- Function: first reduction wheel of a servo, driven 5:1 by the motor and fixed to a small pinion.
- Datum: the wheel's underside, z 0.
- Motor pinion: 9 teeth, module 0.3, 20°, shift +0.4; z −1.2 to 1.1; axis 8.1 mm away, located within a 0.06 mm zone.
- Fixed pinion: enters from above. Its collar, z 0 to 1.0, has 14 stub teeth of module 0.3, 4.05 mm over the tips and 3.69 mm at the roots.
- Room: a 14.2 mm circle. The floor is at z −0.3, and another wheel passes at z 1.3. This wheel can float up 0.15 mm.
- Torque 0.105 N m at stall (the motor's 21 mNm times 5), about 3,300 rpm, greased.
- 1,500 needed each year.

Forty-five teeth give the 5:1, and a shift of −0.4 balances the pinion's +0.4, so the standard 8.1 mm centres hold. The wheel is 13.86 mm across, inside the 14.2 mm circle.

The tooth load is only 0.105 / 0.00675 = 16 N, so a 1 mm width is enough. It matches the collar and still passes under the next wheel when the gear floats up. The teeth are cut 0.05 mm thin, which leaves play for the motor's position.

A plain press on a 1 mm length would be a poor way to carry torque. The hole is therefore broached with fourteen keys that enter the collar's gaps, while its 4.04 mm circle presses lightly on the stub tips and centres the wheel. A countersink above helps the keys find their gaps. About 0.7 mm of key remains, at 32 MPa.

Tempered 42CrMo4 needs no hardening afterwards, so the hole stays true.

CAD program (FreeCAD, mm):

```python
"""First wheel."""

import math
import FreeCAD as App
import Part
from FreeCAD import Vector

LEAD_IN = 0.3


class Gear:
    def __init__(self, module, teeth, shift, backlash=0.02):
        self.module, self.teeth, self.shift, self.backlash = module, teeth, shift, backlash


PRESSURE_ANGLE, SHIFT, ROOT_ROUND = 20, 0.4, 0.5
FIRST_WHEEL = Gear(0.3, 45, -SHIFT, 0.05)
FIRST_PINION = Gear(0.3, 14, SHIFT)


def tip_d(gear):
    return gear.module * (gear.teeth + 2 + 2 * gear.shift)


def root_d(gear):
    return tip_d(gear) - 4.5 * gear.module


class Stage:
    def __init__(self, pinion, collar_d, collar_l, width):
        self.pinion, self.collar_d, self.collar_l, self.width = pinion, collar_d, collar_l, width


FIRST = Stage(FIRST_PINION, 4.05, 1, 1)
LIGHT_PRESS = 0.01
KEY_PLAY = 0.005
NICK = 0.1
ORIGIN, UP = Vector(0, 0, 0), Vector(0, 0, 1)


def tooth_gaps(gear, play=0):
    """All the round-bottomed gaps of an involute gear, with a tooth on +x; with play, the keys of a hole that fits it."""
    alpha, pitch_r = math.radians(PRESSURE_ANGLE), gear.module * gear.teeth / 2
    base_r, floor_r, top_r = pitch_r * math.cos(alpha), root_d(gear) / 2 + play, tip_d(gear) / 2 + 0.04
    start_r = max(base_r, floor_r + ROOT_ROUND * gear.module)
    thickness = gear.module * (math.pi / 2 + 2 * gear.shift * math.tan(alpha)) - gear.backlash + 2 * play

    def flank(r, side):
        roll = math.acos(base_r / r)
        half = math.pi / gear.teeth - (thickness / (2 * pitch_r) + math.tan(alpha) - alpha - math.tan(roll) + roll)
        return Vector(r * math.cos(half), side * r * math.sin(half), 0)

    middle_r = (start_r + top_r) / 2
    peak = Vector(top_r + gear.module, 0, 0)
    outline = [
        Part.Arc(flank(start_r, -1), flank(middle_r, -1), flank(top_r, -1)),
        Part.LineSegment(flank(top_r, -1), peak),
        Part.LineSegment(peak, flank(top_r, 1)),
        Part.Arc(flank(top_r, 1), flank(middle_r, 1), flank(start_r, 1)),
        Part.Arc(flank(start_r, 1), Vector(floor_r, 0, 0), flank(start_r, -1)),
    ]
    gap = Part.Face(Part.Wire([curve.toShape() for curve in outline]))
    return Part.makeCompound([gap.rotated(ORIGIN, UP, (i + 0.5) * 360 / gear.teeth) for i in range(gear.teeth)])


def collar_hole(stage):
    """The wheel's hole: a light press on the tips of the collar's stub teeth, with keys between them that carry the torque."""
    keys = tooth_gaps(stage.pinion, KEY_PLAY)
    circle = Part.Face(Part.Wire(Part.makeCircle((stage.collar_d - LIGHT_PRESS) / 2)))
    # the circle's seam goes into a key, so that every tip stays one face
    return circle.rotated(ORIGIN, UP, 180 / stage.pinion.teeth).cut(keys).Faces[0]


def collar_seat(stage, z):
    """The room for a pinion's collar under a wheel's face at z, countersunk so that the keys find their gaps."""
    hole, mouth = collar_hole(stage), stage.collar_d / 2 + NICK
    room = hole.translated(Vector(0, 0, z - stage.collar_l)).extrude(Vector(0, 0, stage.collar_l))
    countersink = Part.makeCone(mouth - 2 * LEAD_IN, mouth, 2 * LEAD_IN, Vector(0, 0, z - 2 * LEAD_IN))
    return room.fuse(countersink)


seat = collar_seat(FIRST, FIRST.width)
# the blank's seam goes into a tooth gap
wheel = Part.makeCylinder(tip_d(FIRST_WHEEL) / 2, FIRST.width).rotated(ORIGIN, UP, 180 / FIRST_WHEEL.teeth)
wheel = wheel.cut(tooth_gaps(FIRST_WHEEL).extrude(Vector(0, 0, FIRST.width)))
wheel = wheel.cut(seat)

result = wheel
Part.show(result)
```
